Behind the fascia of a door-mounted controller, dust and splashes must be stopped at the keys (IP54). Design that seal.

There is 1 mm between the fascia's flat back and the display's face. Side walls and rows of posts leave 240 x 134 mm. Positions are x/y in mm from the controller's centre:

- Round keys, 15 mm: 66.5/51.5, 44.5/29.5, 66.5/29.5, 88.5/29.5, 44.5/7.5, 66.5/7.5, 99.5/-24, 99.5/-46.5, -75/-37, -32.5/-37
- Square keys, 17 mm, corners R2: 4/-36, 36.5/-36
- Light pipes, 3 mm: -97/-24, -75/-17, -32.5/-17, -12/-24, 4/-50, 36.5/-50, 63/-24, 63/-36.5, 63/-49
- Posts, 5.8 mm with 0.8 mm root fillets: -54/-24, 20/-18, 88/7, 45/52
- Display opening, 88 x 55 mm: -23/28

The keys slide in fascia holes 0.7 mm larger than themselves and must still move freely. Quantity: 100 a year.

Each key has a gap of 0.35 mm all round it in the fascia, and water would run straight through. One sheet of soft rubber, glued to the fascia's back, closes all twelve gaps.

Its key holes are 0.4 mm smaller than the keys: 14.6 mm for the round ones and 16.6 mm for the square ones. The rubber therefore grips each key by 0.2 mm a side, and gives when the key is pressed. The holes for the light pipes are 3 mm, the same as the pipes.

The posts have no gap in the fascia, but their holes in the sheet must be sealed off from the keys. These holes are 7.8 mm, because the fillets make each post 7.4 mm wide at its root and the sheet must lie flat there.

The sheet is 1 mm thick and fills the space up to the display's face. At 220 x 130 mm it clears the outer posts and still leaves 3.2 mm of rubber beside the right-hand keys. I choose EPDM, cut flat from sheet.

If the sheet lay loose, water that comes in at a key would run along the fascia's back to a post hole or to the sheet's edge. I therefore glue it down in thin bands 1.5 mm wide, along its edge and round the holes for the posts, the light pipes and the display. The glue must suit both EPDM and the fascia's plastic. It stays at least 1.7 mm away from every key hole, so that the rubber there can move with the key.

The part in CadQuery (millimetres):

```python
"""Key membrane. Seals the keys behind the fascia."""

import cadquery as cq

BOARD_POST = 5.8
BOARD_SCREWS = [(x, y) for x in (-101, -50, 101) for y in (-71, 71)] + [(50, -71), (-54, -24), (20, -18), (88, 7), (45, 52)]
DISPLAY_AT = (-23, 28)
DISPLAY_WINDOW = (88, 55)
KEY_D, KEY_PITCH, KEY_SQUARE, ARROWS_AT = 15, 22, 17, (66.5, 29.5)
ROUND_KEYS = [(ARROWS_AT[0] + i * KEY_PITCH, ARROWS_AT[1] + j * KEY_PITCH) for i, j in ((0, 1), (-1, 0), (0, 0), (1, 0), (-1, -1), (0, -1))] + [(99.5, -24), (99.5, -46.5), (-75, -37), (-32.5, -37)]
SQUARE_KEYS = [(4, -36), (36.5, -36)]
LAMPS = [(-97, -24), (-75, -17), (-32.5, -17), (-12, -24), (4, -50), (36.5, -50), (63, -24), (63, -36.5), (63, -49)]
MEMBRANE = (220, 130, 1)
LIGHT_PIPE = (3, 10)


def rectangles(points, size, radius):
    """Rounded rectangles at the points, as thick as the membrane."""
    return cq.Workplane("XY").pushPoints(points).rect(*size).extrude(MEMBRANE[2]).edges("|Z").fillet(radius)


result = (
    rectangles([(0, 0)], MEMBRANE[:2], 3)
    .cut(rectangles([DISPLAY_AT], DISPLAY_WINDOW, 1))
    .cut(rectangles(SQUARE_KEYS, (KEY_SQUARE - 0.4,) * 2, 2))
    .faces(">Z").workplane(origin=(0, 0, 0))
    .pushPoints(ROUND_KEYS).hole(KEY_D - 0.4)
    .pushPoints(LAMPS).hole(LIGHT_PIPE[0])
    .pushPoints(BOARD_SCREWS).hole(BOARD_POST + 2)
)
```
